- Purpose: the first gear in a hand-turned burette drive. It takes torque from the handwheel shaft to a larger wheel above.
- Datum: the handwheel shaft's axis.
- Shaft: 4.97 mm, with a flat 1.99 mm from the axis. It is pushed through after the gear is in place, and the gear must turn with it.
- Mating wheel: brass, 37 teeth, module 0.6, 20 degrees, 6.6 mm wide, axis 16.2 mm above.
- Frame: the plate's top lies 5.15 mm below the axis. An opening there, 6.9 mm along the axis and 7 mm across, gives the gear room. The next part below is 7.5 mm from the axis.
- Load: 1 N m by hand when the outlet is blocked.
- Play in the teeth is not read as volume, but the drive must not bind.
- Acid and alcohol vapour, 15 to 40 C, no regular greasing.
- Make 10,000 a year.

The centre distance and the wheel leave 2 × 16.2/0.6 - 37 = 17 teeth. That is about the fewest a 20 degree hob cuts without undercutting the roots.

The outside is 11.4 mm, so the teeth dip about 0.5 mm into the frame's opening. A width of 6.6 mm leaves 0.15 mm on each side there and matches the wheel's full face.

At 1 N m the tooth force is 1,000/5.1 = 196 N. If one tooth takes it all, bending is 196/(6.6 × 0.6 × 0.30) = 165 MPa. Each tooth also works 37/17 times as often as a wheel tooth. Both facts call for the stronger metal here, so this gear is stainless 303, which also runs against brass without galling.

The 5 mm bore has a flat 2 mm from the axis. It slips onto the shaft and needs no pin through a rim only 1.85 mm thick. Teeth are thinned by 0.05 mm so that the pair runs free.

The blank is turned, the bore broached and the teeth hobbed.

CAD program (CadQuery, mm):

```python
"""Pinion."""

from math import acos, cos, pi, radians, sin, sqrt, tan
import cadquery as cq

SHAFT_D = 5
LAY_D = 6
FLATS = {SHAFT_D: 2, LAY_D: 2.25}  # from the axis
MODULE = 0.6
PINION_Z = 17
BACKLASH = 0.05
GEAR_W = 6.6


def d_section(d, flat):
    """A round with a flat on its +x side."""
    h = sqrt((d / 2) ** 2 - flat**2)
    return cq.Workplane("XY").moveTo(flat, h).threePointArc((-d / 2, 0), (flat, -h)).close()


module = MODULE
teeth = PINION_Z
width = GEAR_W
bore = SHAFT_D

pitch = module * teeth / 2
base, root, tip = pitch * cos(radians(20)), pitch - 1.25 * module, pitch + module


def inv(r):
    return tan(acos(base / r)) - acos(base / r)


def half(r):
    return (pi * module / 2 - BACKLASH) / 2 / pitch + inv(pitch) - inv(max(r, base))


def spot(r, s, k):
    a = 2 * pi * k / teeth + s * half(r)
    return (r * cos(a), r * sin(a))


profile = cq.Workplane("XY").moveTo(*spot(root, -1, 0))
for k in range(teeth):
    profile = (
        profile.lineTo(*spot(base, -1, k))
        .threePointArc(spot(pitch, -1, k), spot(tip, -1, k))
        .lineTo(*spot(tip, 1, k))
        .threePointArc(spot(pitch, 1, k), spot(base, 1, k))
        .lineTo(*spot(root, 1, k))
    )
    if k < teeth - 1:
        profile = profile.lineTo(*spot(root, -1, k + 1))

result = profile.close().extrude(width).cut(d_section(bore, FLATS[bore]).extrude(width))
```
